- Front wheel of a pipe crawler: grips the wall, takes its drive from a neighbouring wheel and passes it to a rear wheel by belt.
- Datum: middle plane of the arm that holds its fixed 3 mm axle; distances run outward.
- The arm's flank is at 5 mm. Tread diameter: 20 mm.
- Bearings, 3 × 6 × 2.5 mm: outer faces at 5.5 and 18 mm.
- Driving gear: axis crosses at right angles at 22 mm; 20 teeth, module 0.6, 25°, teeth 0.84 mm thick, 1:1.
- Belt: 2GT, 3 mm wide, from 10.8 to 13.8 mm, to an 18-tooth pulley.
- Between the bearings a 5.7 mm collar stands still; as far out as 9.5 mm it is necked to 4.6 mm. Its M1.6 set screw, at 11.5 mm and leaning 10° outward, reaches 3.7 mm from the axis and needs a key from outside.
- Torque: 50 mN m at most. Yearly need: 20.

Tread, pulley and bevel gear share one axis and one torque, so they are one piece. Resin printing with the axis upright resolves the fine teeth, and 20 a year need no mould. Only the bearing seats are reamed, to 6.05 mm for bonding.

The tyre runs from 6.4 to 10.5 mm, 1.4 mm clear of the arm, with 64 serrations and three grooves round it for grip. Beside it lies the 18-groove pulley, 3.6 mm wide for the 3 mm belt; tyre and gear flange keep the belt on.

The gear copies its mate: 20 teeth, 0.84 mm thick, with 0.2 mm of backlash. Its gaps end on an 8 mm rim, which keeps about 1 mm of resin round the outer bearing.

An 8 mm chamber clears the set screw, and a 1.9 mm hole through the pulley lets the key in. Under the grooves 0.66 mm remains; 50 mN m shears it at about 0.6 MPa.

CAD program (CadQuery, mm):

```python
"""Corner wheel."""

import math
import cadquery as cq

WHEEL_D = 20
OFFSET = 22  # arm's middle plane to the driving gear's axis, where the gears' apex lies
GLUE = 0.05  # play on the diameter of a bonded seat
SEAT_LEAD_IN = 0.15
BELT_PITCH = 2
BELT_TOOTH_R, BELT_TOOTH_H, PITCH_LINE = 0.55, 0.75, 0.25
PULLEY_TEETH, PULLEY_W, GROOVE_R = 18, 3.6, 0.62
GROOVE_LIP_R = 0.2  # the rounded lips clear the R0.15 roots of a 2GT belt's teeth
PULLEY_R = PULLEY_TEETH * BELT_PITCH / (2 * math.pi) - PITCH_LINE
TEETH, MODULE, PRESSURE, TOOTH = 20, 0.6, 25, 0.84  # 0.2 backlash
ADDENDUM, FLANK, DEDENDUM, OUTSIDE = 0.6, 0.55, 0.85, 12.6
MITRE_FACE, MITRE_BACK = 4.2, 0.3  # apex to the small face; back cone beyond the roots
RIM_D = 8  # the gaps end on this rim, which keeps 1 mm of resin round the bearing
GAP_SIZES = (0.6, 1.04)  # sections of a gap at toe and heel, as parts of the cone's length
TYRE_END = 10.5
FRONT_TYRE = 6.4
SERRATIONS, SERRATION, TREAD_ROWS, TREAD_CUT = 64, 0.25, 4, 0.2
PULLEY_END = TYRE_END + PULLEY_W
GEAR_FLANGE_D = 12.6
HUB_D, HUB_BORE, HUB_STEP = 8, 5.2, 9  # the outer bearing's seat runs in as far as the step
PLAIN_IN = 5.5
BEARING_D = 6
BEARING_W = 2.5
SET_Z = 11.5
SET_LEAN = 10
SET_HOLE_D = 1.9
SET_ROOM_D, SET_ROOM = 8, (10.9, 13.2)


def disc(d, z0, z1):
    return cq.Workplane("XY", origin=(0, 0, z0)).circle(d / 2).extrude(z1 - z0)


def turned(*corners):
    """A solid of revolution about z from (radius, z) corners."""
    return cq.Workplane("XZ").polyline(corners).close().revolve(360, (0, 0, 0), (0, 1, 0))


def seat(d, z0, z1):
    """A reamed hole with a lead-in at z0."""
    r, lip = d / 2, math.copysign(SEAT_LEAD_IN, z1 - z0)
    return turned((0, z0), (r + SEAT_LEAD_IN, z0), (r, z0 + lip), (r, z1), (0, z1))


def mitre_blank():
    """Corners (radius, distance from the apex) of a mitre gear's blank, from its small face to its back."""
    r, s, outside = MODULE * TEETH / 2, math.sqrt(0.5), OUTSIDE / 2
    slope, back = (r - ADDENDUM * s) / (r + ADDENDUM * s), (DEDENDUM + MITRE_BACK) * s
    return [(MITRE_FACE / slope, MITRE_FACE), (outside, outside * slope), (outside, 2 * r - outside), (r - back, r + back)]


def gap_section(size):
    """A gap's outline: two flanks and a round root."""
    r, s, pressure = MODULE * TEETH / 2, math.sqrt(0.5), math.radians(PRESSURE)
    cone = r / s  # radius of the spur gear that the back cone unrolls to

    def flank(height):
        at = math.acos(cone * math.cos(pressure) / (cone + height))
        turn = (math.pi * MODULE - TOOTH) / (2 * cone) + (math.tan(at) - at) - (math.tan(pressure) - pressure)
        return (cone + height) * math.sin(turn) * size, ((cone + height) * math.cos(turn) - cone) * size

    right = [flank(height) for height in (-FLANK, 0, 1.15 * ADDENDUM)]
    left = [(-x, y) for x, y in right]
    plane = cq.Plane(origin=(r * size, 0, r * size), xDir=(0, 1, 0), normal=(-s, 0, -s))
    return (
        cq.Workplane(plane)
        .moveTo(*right[0])
        .threePointArc(right[1], right[2])
        .lineTo(*left[2])
        .threePointArc(left[1], left[0])
        .threePointArc((0, -DEDENDUM * size), right[0])
        .close()
        .val()
    )


def mitre():
    """A straight mitre gear with its apex at the origin and its back toward +z; the first gap lies on +x."""
    gap = cq.Solid.makeLoft([gap_section(size) for size in GAP_SIZES], True)
    gaps = cq.Workplane("XY").polarArray(0, 0, 360, TEETH).eachpoint(lambda loc: gap.moved(loc))
    blank = mitre_blank()
    return turned((0, MITRE_FACE), *blank, (0, blank[-1][1])).cut(gaps)


def tyre_and_pulley(start):
    """The serrated, cross-cut tyre and the pulley beside it."""
    wave = []
    for i in range(4 * SERRATIONS + 1):
        r = WHEEL_D / 2 - SERRATION * (0.5, 0, 0.5, 1)[i % 4]
        angle = math.radians(90 * (i - 1) / SERRATIONS)
        wave.append((r * math.cos(angle), r * math.sin(angle)))
    outline = cq.Workplane("XY", origin=(0, 0, start)).moveTo(*wave[0])
    for i in range(0, 4 * SERRATIONS, 2):
        outline = outline.threePointArc(wave[i + 1], wave[i + 2])
    tyre = outline.close().extrude(TYRE_END - start)

    for row in range(1, TREAD_ROWS):
        r, z = WHEEL_D / 2, start + (TYRE_END - start) * row / TREAD_ROWS
        tyre = tyre.cut(turned((r - TREAD_CUT, z), (r + TREAD_CUT, z - 2 * TREAD_CUT), (r + TREAD_CUT, z + 2 * TREAD_CUT)))

    pulley = (
        cq.Sketch()
        .circle(PULLEY_R)
        .parray(PULLEY_R - BELT_TOOTH_H + BELT_TOOTH_R, 90, 360, PULLEY_TEETH)
        .circle(GROOVE_R, mode="s")
        .reset()
        .vertices("not >X")  # keeps the seam point of the pulley's circle out of the rounding
        .fillet(GROOVE_LIP_R)
    )
    return tyre.union(cq.Workplane("XY", origin=(0, 0, TYRE_END)).placeSketch(pulley).extrude(PULLEY_W))


def corner_gear():
    return (
        mitre()
        .rotate((0, 0, 0), (1, 0, 0), 180)
        .translate((0, 0, OFFSET))
        .union(disc(GEAR_FLANGE_D, PULLEY_END, OFFSET - mitre_blank()[-1][1]))
        .union(disc(RIM_D, PULLEY_END, OFFSET - MITRE_FACE))
    )


def hub_bores(wheel, inner, faces):
    """Two bonded seats: the inner bearing stops on a shoulder, the outer one on the spacer. Between them lies the room for the spacer's set screw, and its way in."""
    set_hole = disc(SET_HOLE_D, 0, WHEEL_D / 2).rotate((0, 0, 0), (1, 0, 0), SET_LEAN - 90).translate((0, 0, SET_Z))
    return (
        wheel.cut(disc(HUB_BORE, inner, HUB_STEP))
        .cut(seat(BEARING_D + GLUE, faces[0], inner + BEARING_W))
        .cut(seat(BEARING_D + GLUE, faces[1], HUB_STEP))
        .cut(disc(SET_ROOM_D, *SET_ROOM))
        .cut(set_hole)
    )


def make_corner_wheel():
    """The neighbouring unit's drive wheel turns it through the corner gear."""
    wheel = tyre_and_pulley(FRONT_TYRE).union(corner_gear()).union(disc(HUB_D, PLAIN_IN, FRONT_TYRE))
    return hub_bores(wheel, PLAIN_IN, (PLAIN_IN, OFFSET - MITRE_FACE))


result = make_corner_wheel()
```
